This is the spindle of a drone's propeller motor. It turns at up to 10,200 rpm and holds the rotor down against 8.5 N of upward thrust. Drive torque doesn't pass through it.

Take z = 0 at the motor's mounting face. Two ball bearings with 3 mm bores sit at z = 0 to 3 and 18 to 21, and must slide on at assembly. Above them, on a 0.5 mm washer, is the rotor's aluminium cap, with a reamed 3.00 mm hole from z = 21.8 to a flat floor at 28.5. The last 0.55 mm of the hole is only 2.9 mm wide. Up to z = 24 the cap is solid round the hole; above that its wall is as thin as 1.25 mm.

Below the lower bearing come a shim washer, nominally 0.5 mm, and a DIN 6799 clip of size 2.3, 0.6 mm thick. They have a hole to themselves, 9.5 mm deep, 8 mm wide at the top and 7 mm at its end. End play may be 0.1 mm. Quantity: 60,000 a year, used outdoors.

Running in bearings outdoors calls for a hard steel that resists rust. I take stainless 420: turned soft with its clip groove, then hardened and ground.

One nominal 3 mm needs three ground sizes. The journal is 2.99 mm and slides into both bearings. From z = 21.8 to 24 it is 3.01 mm, a light press in the cap's solid part. Above that it is 2.98 mm, because a press would stretch the thin wall; retaining compound fills the gap there. The thin end enters first, so the press comes only at the end of the stroke.

The top stops on the hole's floor, which sets the length at 30.8 mm. Its last 0.8 mm tapers to pass the 2.9 mm part of the hole.

The groove's upper edge is at z = -0.6: a 0.5 mm washer plus 0.1 mm. But thrust brings the lower edge, at z = -1.25, up against the clip, so with that washer the end play is 1.25 - 0.6 - 0.5 = 0.15 mm, 0.05 mm too much. At these sizes the lower washer must therefore be at least 0.55 mm, which leaves 0.1 mm. Sizes vary, so it must be picked for each motor, from 0.3 to 0.7 mm in steps of 0.05 mm, after gauging the gap from the bearing to the groove's lower edge. The groove is 0.65 mm wide and 2.3 mm across, where 8.5 N makes only 2 MPa.

The part in FreeCAD (millimetres):

```python
"""Shaft."""

import FreeCAD as App
import Part
from FreeCAD import Vector

CAP_UNDER = 21.5
SEAT_Z = 24
SHAFT_D, SHAFT_Z, SHAFT_TOP = 3, -2.3, 28.5  # pressed home on the flat floor of the cap's reamed hole
SHAFT_PRESS, JOURNAL_PLAY = 0.01, 0.01  # ground: a light press in the cap's solid web, a slip fit in both bearings
PILOT_PLAY = 0.02  # in the cap's thin neck the shaft is bonded with retaining compound, and stretches nothing
SHAFT_LEAD = 0.8
WASHER_T = 0.5
END_PLAY = 0.1  # at most: the lower washer is picked from 0.3 to 0.7 thick, in steps of 0.05
CLIP_GROOVE = 2.3
CLIP_GROOVE_W = 0.65
LEAD_IN = 0.3
GROOVE_Z = -WASHER_T - END_PLAY
PRESS_Z = CAP_UNDER + LEAD_IN  # the shaft's press seat begins where the hole's chamfer ends


def turned(profile):
    """A body of revolution about z, from the corners (radius, z) of its half section."""
    points = [Vector(x, 0, z) for x, z in profile]
    face = Part.Face(Part.makePolygon(points + points[:1]))
    return face.revolve(Vector(0, 0, 0), Vector(0, 0, 1), 360)


r, fit, pilot = (SHAFT_D - JOURNAL_PLAY) / 2, (SHAFT_D + SHAFT_PRESS) / 2, (SHAFT_D - PILOT_PLAY) / 2
c, groove = LEAD_IN, GROOVE_Z

result = turned([(0, SHAFT_Z), (r - c, SHAFT_Z), (r, SHAFT_Z + c), (r, groove - CLIP_GROOVE_W), (CLIP_GROOVE / 2, groove - CLIP_GROOVE_W),
                 (CLIP_GROOVE / 2, groove), (r, groove), (r, PRESS_Z), (fit, PRESS_Z), (fit, SEAT_Z), (pilot, SEAT_Z),
                 (pilot, SHAFT_TOP - SHAFT_LEAD), (pilot - c, SHAFT_TOP), (0, SHAFT_TOP)])
Part.show(result)
```
